The left wing of a slow solar aeroplane ends in a flat-bottomed rib 161 mm long and 21.5 mm thick, and needs an end piece that closes it smoothly and takes knocks on the ground. From the rib's outer face as datum, there is room for 50 mm outboard; a carbon tube of 10 mm bore ends flush with that face, 55 mm behind the leading edge and 10.8 mm above the underside, and the wing's covering stands 0.2 mm proud of the rib. Air load is only about 1 N, the air may be at −25 °C, mass at the tip should stay low, and two are needed a year.

With hardly any air load, handling and mass decide. The shape curves in two directions and only two are made a year, so I sinter it from PA12, which needs no mould and is tough enough for a knock.

The cap is 45 mm long. It starts flush with the covering and thins in three steps, to about a third of its height at the end. The skin is about 1.4 mm thick and the last 14 mm are solid, where the tip touches the ground or a door frame first.

A 9.7 mm plug reaches 15 mm into the tube and sets the cap's position, with room for adhesive. It runs on through the hollow into the solid end, and a 3 mm web ties it to the skin above and below. The web leaves two pockets, both open towards the rib, so loose powder falls out before the cap is bonded on.

CAD program (CadQuery, mm):

```python
"""Left tip cap, drawn as the right one and mirrored at the end. In the result x runs inboard, y forward and z up;
the rib's outer face is at x = -826.5, the leading edge at y = 130, and the tube's axis at y = 75, z = 0."""

import math
import cadquery as cq


class Panel:
    def __init__(self, foil, nose, root, tip, length):
        self.foil = foil  # section
        self.nose = nose  # y of the leading edge
        self.root, self.tip = root, tip  # chord at both ends
        self.length = length  # length along x


class Tube:
    def __init__(self, d, bore):
        self.d, self.bore = d, bore


PLAY = 0.3
WING_FOIL = [(100, -6.4, 0), (61, 4.05, 140), (40, 6.4, 160), (20, 6.4, 52), (9, 4.1, 36), (2.6, 1, 12), (0, -1.4, 2.7), (0, -4.8, 2.4), (7, -6.4, 42), (100, -6.4, 0)]  # flat-bottomed, 13% thick
SPAN = 12000
AILERON_END_CHORD = 325
TIP_CHORD = 160
NOSE_Y = 130  # leading edge ahead of the origin
DIHEDRAL = 4.5
TIP_DIHEDRAL = 5
BREAK_X = 2745
OUTER_LENGTH = 2403
TIP_LENGTH = (SPAN / 2 - BREAK_X - OUTER_LENGTH * math.cos(math.radians(DIHEDRAL))) / math.cos(math.radians(DIHEDRAL + TIP_DIHEDRAL))
TIP = Panel(WING_FOIL, NOSE_Y, AILERON_END_CHORD, TIP_CHORD, TIP_LENGTH)
EDGE_CUT = 7
TIP_SPAR = Tube(12, 10)
TIP_SPAR_Y = 75
PLY_RIB = 3
TIP_RIBS = [6, 210, 415, 620, 825]
TIP_END = TIP_RIBS[-1] + PLY_RIB / 2
FILM_T = 0.125
FILM_OFF = 0.05
SKIN = FILM_OFF + FILM_T
WALL = 1.2
FAR = 1000


def chord(panel, x):
    return panel.root + (panel.tip - panel.root) * x / panel.length


def spot(panel, x, u, v=0):
    """The point at x that lies u per cent of the chord behind the nose and v above the spar."""
    return cq.Vector(x, panel.nose - u * chord(panel, x) / 100, v * chord(panel, x) / 100)


def corners(panel, x, off=0):
    """The section's corners, moved outward by off."""
    points = [spot(panel, x, u, v) for u, v, _ in panel.foil]
    normals = [cq.Vector(0, a.z - b.z, b.y - a.y).normalized() for a, b in zip(points, points[1:])]
    return [p + (m + n) * (off / (1 + m.dot(n))) for p, m, n in zip(points, normals[:1] + normals, normals + normals[-1:])]


def curve(panel, x, off, start, end):
    """The flats and arcs of a section between two of its places."""
    points = corners(panel, x, off)
    ways = [(b - a).normalized() for a, b in zip(points, points[1:])]
    last, finish = (points[k] + (points[k + 1] - points[k]) * share + ways[k] * more for k, share, more in (start, end))
    edges = []
    for k in range(start[0] + 1, end[0] + 1):
        reach = (panel.foil[k][2] * panel.tip / 100 + off) * math.tan(ways[k - 1].getAngle(ways[k]) / 2)
        a, b = points[k] - ways[k - 1] * reach, points[k] + ways[k] * reach
        edges += [cq.Edge.makeLine(last, a), cq.Edge.makeTangentArc(a, ways[k - 1], b)]
        last = b
    return edges + [cq.Edge.makeLine(last, finish)]


def section(panel, x=0, off=0):
    cut = EDGE_CUT + 10 * max(-off, 0)
    edges = curve(panel, x, off, (0, 0, cut), (len(panel.foil) - 2, 1, -cut))
    closing = cq.Edge.makeLine(edges[-1].endPoint(), edges[0].startPoint())
    return cq.Face.makeFromWires(cq.Wire.assembleEdges(edges + [closing]))


def make_tip_cap():
    def rib_at(x, off, across=1.0):
        face = section(TIP, x, off)
        return face.transformGeometry(cq.Matrix([[1, 0, 0, 0], [0, 1, 0, 0], [0, 0, across, 0], [0, 0, 0, 1]])).outerWire()

    hollow = cq.Workplane(
        obj=cq.Solid.makeLoft([rib_at(TIP_END - 1, -WALL), rib_at(TIP_LENGTH - 14, -WALL, 0.89)], True)
    ).cut(
        cq.Workplane("XY").box(FAR, 3, FAR).translate((TIP_END, TIP_SPAR_Y, 0))  # leaves a web from plug to skin
    )
    plug = (
        cq.Workplane("YZ", origin=(TIP_END - 15, TIP_SPAR_Y, 0))
        .circle((TIP_SPAR.bore - PLAY) / 2)
        .extrude(TIP_LENGTH - TIP_END + 4)  # plugs into the spar
    )
    cap = cq.Workplane(
        obj=cq.Solid.makeLoft(
            [rib_at(TIP_END, SKIN), rib_at(TIP_LENGTH - 14, SKIN, 0.9), rib_at(TIP_LENGTH - 4, 0, 0.65), rib_at(TIP_LENGTH, -0.3, 0.35)],
            True,
        )
    )
    return cap.cut(hollow).union(plug)


tip_cap = make_tip_cap()

result = tip_cap.mirror("YZ")
```
